The hand lever of an outdoor switch is locked at both ends of its stroke by a spring-loaded pin, which the operator pulls with gloves on. Distances run along the pin from the outer face of its bracket.

- The bracket guides it in two 10 mm holes, at 0 to 3 mm and 45 to 48 mm.
- The lever's disc lies at 50 to 59.5 mm. Its 10.5 mm locking holes are 105 mm from the lever's axis.
- A pull of 13 mm must free the disc. At rest the pin stops against the bracket's outer face.
- A return spring pushes with 10 to 20 N on a loose sleeve of 10 mm bore, whose foot must rest on the pin at 43.5 mm.
- Someone may heave on the locked lever with 300 N at 450 mm, which puts 300 x 450 / 105 = 1,290 N across the pin.
- It may get damp.
- Output: 300 a year.

What sizes this pin is a person heaving on a locked lever. The 1,290 N acts in the middle of the disc, 8.3 mm beyond the middle of the nearer guide, so the pin bends. It is weakest at the groove for the clip that carries the sleeve, where 8 mm is left: 1,290 x 8.3 x 43/45 / 50 mm³ = 205 MPa. That is too near the yield of mild steel, so I choose 42CrMo4, zinc-plated against damp.

Every surface is round about one axis, so it is turned from bar in one piece with its knob.

The shank is 9.7 mm, with 0.3 mm of play in the bracket. It reaches 61 mm, so that its 1.5 mm lead-in stands beyond the disc and the full diameter fills the hole. Pulled 13 mm, the tip lies 2 mm clear of the disc.

The knob is 25 mm across on a 14 mm neck, which gives gloved fingers a rim to pull on. The neck's foot is the shoulder that stops on the bracket.

The model, in build123d:

```python
"""Index pin. The bracket's outer face lies on z = 0; the knob stands above it, and the shank runs toward -Z, so the brief's distances are negative here."""

from build123d import *

SHEET = 3.04
LINK = 7.94
THICK = 9.53
INCH = 25.4
E_CLIPS = {8: (6, 0.75), 10: (8, 1.05), 15: (12, 1.35)}  # diameter and width of the DIN 6799 groove, by the size of the pin
BEARING_L = 14
COLLAR_L = 25
TOOTH_T = 7.2
BRACE_W = 2.5 * INCH
INDEX_W = 48
INDEX_HOLE, INDEX_PLAY, INDEX_LEAD = 10, 0.3, 1.5
INDEX_KNOB = ((0, 22), (11.5, 22), (12.5, 21), (12.5, 16), (7, 12), (7, 0))
END_PLAY = 0.5
CHAIN_X = 413
THRUST_T = 2.5
OUTER_CHEEK_X = CHAIN_X - TOOTH_T / 2 - END_PLAY - THRUST_T - BEARING_L - LINK
CHEEK_XS = (OUTER_CHEEK_X - BRACE_W - LINK, OUTER_CHEEK_X)
LEVER_X = CHEEK_XS[1] - END_PLAY - 2 * COLLAR_L - THICK
INDEX_X = LEVER_X + THICK + 2
INDEX_GRIP = INDEX_W - SHEET - 1.5  # from the knob to the clip of the index pin


def outline(plane, points, r=0):
    with BuildSketch(plane) as sketch:
        Polygon(*points, align=None)
        if r:
            fillet(sketch.vertices(), r)
    return sketch.sketch


def turned(*profile):
    """Revolves a profile of (radius, z) about Z."""
    revolve(outline(Plane.XZ, profile), Axis.Z)


groove, groove_w = E_CLIPS[INDEX_HOLE]
r, tip, end = (INDEX_HOLE - INDEX_PLAY) / 2, LEVER_X - INDEX_X - INDEX_W - INDEX_LEAD, -INDEX_GRIP - groove_w
with BuildPart() as part:
    turned(*INDEX_KNOB, (r, 0), (r, -INDEX_GRIP), (groove / 2, -INDEX_GRIP), (groove / 2, end),
           (r, end), (r, tip + INDEX_LEAD), (r - INDEX_LEAD, tip), (0, tip))

result = part.part
```
